Both levers of a hand tube bender end in a round steel tang, 16 mm in diameter and 115 mm long, with three rings that stand 0.6 mm proud, 20 mm apart about its middle. This sleeve is pushed over the tang from its free end and must stay on by itself while a hand, often wet or oily, pulls across it with up to 300 N. At two to a tool, 6,000 are needed a year.

A sleeve that holds itself on must stretch, so I mould it in black TPE. The bore is 14.6 mm, and the 16 mm tang stretches it by nearly 10%; the tang's rings press in further. The far end is closed over the tang's tip, 5 mm thick, with a 3 mm hole that lets the air out as the grip goes on.

It is 120 mm long, for a whole hand. The barrel swells to 28 mm across near the middle and narrows to a waist before the end, so a pulling hand doesn't slide off. The wall is about 5 mm at the cuff and 6.7 at the barrel.

Twelve flutes, 1.1 mm deep at most, give an oily hand some hold, and sets of small ringed grooves mark both ends. The mould parts along the grip's length, with the bore on a side core steadied by the pin that forms the vent. Flutes this shallow strip from soft material without slides of their own.

The model, in FreeCAD:

```python
"""Grip."""

import math

import FreeCAD as App
import Part
from FreeCAD import Vector

TANG_L = 115  # inside the grip
GRIP_L, GRIP_BORE, GRIP_R, GRIP_END_R = 120, 14.6, 14, 4
CUFF_L, CUFF_R, BARREL_AT = 11, 12.2, 56
WAIST_AT, WAIST_R, FLARE_AT, FLARE_R = 97, 12.8, 105, 20
RINGS, RING_PITCH, RING_R, RINGS_AT = 4, 2.4, 0.4, (6, 111.5)
FLUTES, FLUTE_R, FLUTE_DEEP = 12, 6, 1.1
MOUTH_D, MOUTH_DEEP = 20, 0.8
VENT_D = 3  # lets the air out as the grip goes on

ORIGIN, AXIS = Vector(0, 0, 0), Vector(1, 0, 0)


def line(start, end):
    return Part.LineSegment(start, end).toShape()


def corner_arc(start, corner, end, centre):
    radius = (start - centre).Length
    middle = centre + (corner - centre).normalize() * radius
    return Part.Arc(start, middle, end).toShape()


cuff = Vector(CUFF_L, CUFF_R, 0)
crown = Vector(BARREL_AT, GRIP_R, 0)
waist = Vector(WAIST_AT, WAIST_R, 0)
flare = Vector(FLARE_AT, GRIP_R, 0)
barrel = Part.Circle(cuff, crown, waist)

# the waist fillet touches the barrel arc and the flare line from outside
along = (flare - waist).normalize()
outward = Vector(-along.y, along.x, 0)
base = waist + outward * FLARE_R - barrel.Center
reach = barrel.Radius + FLARE_R
b = base.dot(along)
shift = -b + math.sqrt(b**2 - base.dot(base) + reach**2)
waist_centre = waist + outward * FLARE_R + along * shift
waist_start = barrel.Center + (waist_centre - barrel.Center) * (barrel.Radius / reach)
waist_end = waist_centre - outward * FLARE_R

# the flare fillet eases the line into the straight end
setback = FLARE_R * math.tan(math.atan2(along.y, along.x) / 2)
flare_start = flare - along * setback
flare_end = flare + AXIS * setback
flare_centre = flare_end - Vector(0, FLARE_R, 0)

end_start = Vector(GRIP_L - GRIP_END_R, GRIP_R, 0)
end_end = Vector(GRIP_L, GRIP_R - GRIP_END_R, 0)
end_centre = Vector(GRIP_L - GRIP_END_R, GRIP_R - GRIP_END_R, 0)

mouth_start = Vector(0, CUFF_R - MOUTH_DEEP, 0)
mouth_end = Vector(MOUTH_DEEP, CUFF_R, 0)
mouth_centre = Vector(MOUTH_DEEP, CUFF_R - MOUTH_DEEP, 0)

inside = Part.makePolygon([
    end_end,
    Vector(GRIP_L, VENT_D / 2, 0),
    Vector(TANG_L, VENT_D / 2, 0),
    Vector(TANG_L, GRIP_BORE / 2, 0),
    Vector(MOUTH_DEEP, GRIP_BORE / 2, 0),
    Vector(MOUTH_DEEP, MOUTH_D / 2, 0),
    Vector(0, MOUTH_D / 2, 0),
    mouth_start,
])

outline = Part.Wire(
    [
        Part.Arc(cuff, crown, waist_start).toShape(),
        corner_arc(waist_start, waist, waist_end, waist_centre),
        line(waist_end, flare_start),
        corner_arc(flare_start, flare, flare_end, flare_centre),
        line(flare_end, end_start),
        corner_arc(end_start, Vector(GRIP_L, GRIP_R, 0), end_end, end_centre),
    ]
    + inside.Edges
    + [
        corner_arc(mouth_start, Vector(0, CUFF_R, 0), mouth_end, mouth_centre),
        line(mouth_end, cuff),
    ]
)

rings = [
    (x + (i - (RINGS - 1) / 2) * RING_PITCH, r)
    for x, r in zip(RINGS_AT, (CUFF_R, GRIP_R))
    for i in range(RINGS)
]

grip = Part.Face(outline).revolve(ORIGIN, AXIS, 360)
for x, r in rings:
    grip = grip.cut(Part.makeTorus(r, RING_R, Vector(x, 0, 0), AXIS))

flute = Part.makeCylinder(
    FLUTE_R,
    WAIST_AT - CUFF_L,
    Vector(CUFF_L, GRIP_R - FLUTE_DEEP + FLUTE_R, 0),
    AXIS,
)
for i in range(FLUTES):
    grip = grip.cut(flute.rotated(ORIGIN, AXIS, (i + 0.5) * 360 / FLUTES))

result = grip
Part.show(result)
```
